A transformer's rating plate has to be read from the front, but the tank's side there is only a row of thin fins. This part carries the plate. Heights are from the underside of a steel rod that runs across the fins, depths outward from the fin tips.

- The rod is 6 mm thick, with its axis at a depth of 3 mm. It is the only thing that may bear a permanent joint.
- Two fin tips, 8 mm wide and 60 mm apart, run down below the rod. They are of 1 mm sheet, hold oil, and move as it warms and cools, so they must stay free.
- The plate measures 147 × 106 × 0.8 mm, with four holes on 135 × 94 mm.
- It is fixed from the front with 3 mm rivets, which need 10 mm of room behind.
- Exposed to weather for 25 years.
- One per transformer, 1,500 a year.

The fins flex, so the holder may be fixed along one line only. It is a shallow channel of 1.5 mm DC01, laser-cut and bent twice, then tumbled. It is welded on bare and painted with the tank, since the weld would burn off any earlier paint.

The upper flange is welded under the rod. The lower one isn't fixed: its edge leans on the two fin tips, which keeps the plate upright and lets the fins move. Welded there as well, the holder would tie two fins together and pull on their 1 mm sheet.

Both flanges are 16 mm deep. They leave 14.5 mm behind the face for the rivets' closed ends, which can't then touch a fin.

The face is 150 × 110 mm, a border of 1.5 to 2 mm round the plate. Its four holes are 3.2 mm, for 3 mm rivets, with their centres 6.5 mm from the flanges, so the rivet heads stay clear of the bends.

The model, in OpenSCAD:

```openscad
// Plate holder. Its upper flange is welded under the fin rod; the lower one only leans on two fin tips, and leaves the fins free to breathe.
// z = 0 is the middle of its height, 55 below the rod's underside; y = 0 is the front of its face, 16 out from the fin tips, and +y points to the fins.

$fn = 96;

HOLDER_W = 150;
HOLDER_H = 110;
HOLDER_DEPTH = 16;
HOLDER_T = 1.5;
RIVET_HOLE_D = 3.2;
RIVET_DX = 135;
RIVET_DZ = 94;

h = HOLDER_H / 2;
t = HOLDER_T;
d = HOLDER_DEPTH;
eps = 0.01;

// A filled outline, square towards +x; its two corners towards -x are rounded about the bend centres.
module bend_outline(radius, depth) {
    bend = 2 * t;
    hull() {
        for (side = [-1, 1])
            translate([bend, side * (h - bend)])
                circle(r = radius);
        translate([bend, -(h - bend + radius)])
            square([depth - bend, 2 * (h - bend + radius)]);
    }
}

module profile() {
    difference() {
        bend_outline(2 * t, d);
        bend_outline(t, d + eps);
    }
}

difference() {
    rotate([90, 0, 90])
        linear_extrude(height = HOLDER_W, center = true)
            profile();

    for (x = [-1, 1] * RIVET_DX / 2, z = [-1, 1] * RIVET_DZ / 2)
        translate([x, -eps, z])
            rotate([-90, 0, 0])
                cylinder(d = RIVET_HOLE_D, h = t + 2 * eps);
}
```
